Please design the lowest front panel of a laboratory robot's sliding door. It is stuck to a metal door frame, which it covers, and is purely a skin: the hand lifts a separate lip.

Datum: middle of the door's lower edge, seen from the front.
- The frame's flat front is 572 mm wide and starts 4 mm up. Behind the panel it has an opening 486 wide, from 34 to 94 mm up.
- The panel's front must lie 5 mm before the frame, level with its neighbours.
- A grey panel begins 111 mm up, with a 3 mm bevel on its lower front edge. A narrow seam should show between the two.
- The lip's top face lies at height 0, under the right half. From 4 mm behind the panel's front it bends upward, with an inside radius of 4 mm.
- Three M3 screws hold the lip. Their tips end level with the frame's front, 20 mm up, at 25, 142 and 259 mm to the right.

Expect pushes of 25 N and wiping with 70% ethanol. Yearly need: 150.

A flat skin, 572 x 109 x 5 mm, is routed from ABS sheet and painted white. Sheet already has the thickness that brings the front level with the neighbours, and no mould is needed for 150 a year.

The height of 109 leaves a 2 mm seam below the grey panel. Both long front edges are bevelled by 3 mm. With the grey panel's bevel the seam opens to 8 mm at the surface, so a small error in height doesn't show; 2 mm of square edge remains behind the upper bevel.

The lip's screws end exactly at the panel's back. A screw slightly long would push the panel off the frame, so three pockets, 4.5 across and 1.5 deep, give the tips room. They leave 3.5 mm of material and don't show in front.

A square lower back edge would foul the lip. The lip's bend starts 4 mm behind the panel's front, and at the panel's back, 1 mm further, it has risen by 4 - √(4² - 1²) = 0.13 mm. That edge therefore has a bevel of 1 mm along its whole length; 1 mm of square edge remains between it and the front bevel.

Over the frame's opening the panel spans 60 mm. A push of 25 N on a strip 60 wide bends it by 25 x 60³ / (48 x 2200 x 625) = 0.08 mm.

The model, in OpenSCAD:

```openscad
// White panel, lying on its back: x runs to the right, y up the door, and the front faces +z, at z = 0.

$fn = 96;

DOOR_W = 572;
SKIN = 5;
WHITE_H = 109;
LIP_SCREWS = [for (x = [25, 142, 259]) [x, 20]];
CHAMFER = 3;
BACK_CHAMFER = 1;  // clears the lip's bend
eps = 0.01;

module bore(d, z0, z1, points = [[0, 0]]) {
    for (p = points)
        translate([p[0], p[1], z0])
            cylinder(d = d, h = z1 - z0);
}

// The long edges of the front face are chamfered, and so is the lower back edge.
module door_panel(height) {
    rotate([90, 0, 90])
        linear_extrude(DOOR_W, center = true)
            polygon([
                [BACK_CHAMFER, -SKIN],
                [height, -SKIN],
                [height, -CHAMFER],
                [height - CHAMFER, 0],
                [CHAMFER, 0],
                [0, -CHAMFER],
                [0, BACK_CHAMFER - SKIN]
            ]);
}

difference() {
    door_panel(WHITE_H);
    bore(4.5, -SKIN - eps, 1.5 - SKIN, LIP_SCREWS);  // room for the tips of the lip's screws
}
```
